Until its cables are plugged in, a servo motor's two larger round sockets must be shut against dust and splashes, by something that a gloved hand can pull off and that can't get lost. Above its flange each socket has a plain barrel 34 mm across and 16 mm high; M3 screws hold the flange on a 32 mm square about the same axis, and one of them may hold something up to 1.5 mm thick. Nothing may stand more than 30 mm above the flange, and 10,000 are needed a year.

Nitrile rubber lets one moulding be lid, seal, hinge and tether. The bore is 33.2 mm, so it stretches 0.8 mm over the barrel and grips it along 12.5 mm without a thread or clip. A step inside stops on the barrel's rim, and the 1.5 mm roof stays clear of the contacts.

A flat tab reaches 11 mm beyond the cap's side for a gloved finger. Opposite it a strap, 7 mm wide and 1.2 mm thick, loops down to the flange, narrows to 3.4 mm and runs along it to an eye with a 3.4 mm hole, which goes under one of the socket's own screws. The loop gives the cap slack to swing aside.

The mould parts along the strap, with a core for the bore and a pin for the eye. The whole cap stands about 21 mm above the flange.

The model, in build123d:

```python
"""Dust cap. z = 0 is the socket's flange. The strap loops down to it, and runs along it to an eye under the screw at x = y = -16."""

from math import dist
from build123d import *

SOCKET_T = 2.5
SOCKET_PITCH = 32
SOCKET_H = 18.5
CAP_D, CAP_BORE, CAP_H, CAP_TOP, CAP_TAB, STRAP_W, STRAP_T = 38, 33.2, 17, 1.5, 30, 7, 1.2
CAP_OVER = 20.5
EYE_D = 8
TETHER_W = 3.4
CLEAR = {3: 3.4, 4: 4.5, 5: 5.5}
UP = (Align.CENTER, Align.CENTER, Align.MIN)
CUT = Mode.SUBTRACT


def outline(points, plane=Plane.XY):
    """A closed sketch through (u, v) or (u, v, corner radius)."""
    with BuildSketch(plane) as sketch:
        with BuildLine():
            Polyline(*[p[:2] for p in points], close=True)
        make_face()
        for radius in sorted({p[2] for p in points if len(p) == 3}):
            corners = sketch.vertices()
            fillet([min(corners, key=lambda v: dist((v.X, v.Y), p[:2])) for p in points if p[2:] == (radius,)], radius)
    return sketch.sketch


def turned(points, mode=Mode.ADD):
    """Revolves a half section of (r, z) about z."""
    revolve(outline(points, Plane.XZ), Axis.Z, mode=mode)


def disc(d, z0, z1, mode=Mode.ADD):
    with Locations((0, 0, z0)):
        Cylinder(d / 2, z1 - z0, align=UP, mode=mode)


def ring(d, bore, z0, z1, mode=Mode.ADD):
    turned([(bore / 2, z0), (d / 2, z0), (d / 2, z1), (bore / 2, z1)], mode)


def slab(x0, x1, y0, y1, z0, z1, mode=Mode.ADD):
    with Locations((x0, y0, z0)):
        Box(x1 - x0, y1 - y0, z1 - z0, align=Align.MIN, mode=mode)


def holes(points, d, z0, z1):
    with Locations(*points):
        disc(d, z0, z1, CUT)


def level(z):
    return Plane.XY.offset(z)


top, r, eye = CAP_OVER, CAP_D / 2, (-SOCKET_PITCH / 2, -SOCKET_PITCH / 2)
with BuildPart() as cap:
    disc(CAP_D, top - CAP_H, top)
    disc(CAP_D + 1, top - STRAP_T, top)
    slab(-r - TETHER_W / 2, -r + TETHER_W / 2, eye[1], STRAP_W / 2, 0, STRAP_T)
    with Locations(eye):
        disc(EYE_D, 0, STRAP_T)
    holes([eye], CLEAR[3], 0, STRAP_T)
    with BuildSketch(level(top - STRAP_T)):
        with Locations((CAP_TAB / 2, 0)):
            SlotOverall(CAP_TAB, STRAP_W)
    extrude(amount=STRAP_T)
    with BuildSketch(Plane.XZ):
        with Locations((-r, top / 2)):
            Circle(top / 2)
            Circle(top / 2 - STRAP_T, mode=CUT)
            Rectangle(top, top, align=(Align.MIN, Align.CENTER), mode=CUT)
    extrude(amount=STRAP_W / 2, both=True)
    ring(CAP_D - 8, CAP_D - 10.5, top, top + 0.4)
    disc(CAP_BORE, top - CAP_H, SOCKET_H - SOCKET_T, CUT)
    disc(CAP_BORE - 2, top - CAP_H, top - CAP_TOP, CUT)  # the step stops on the barrel

result = cap.part
```
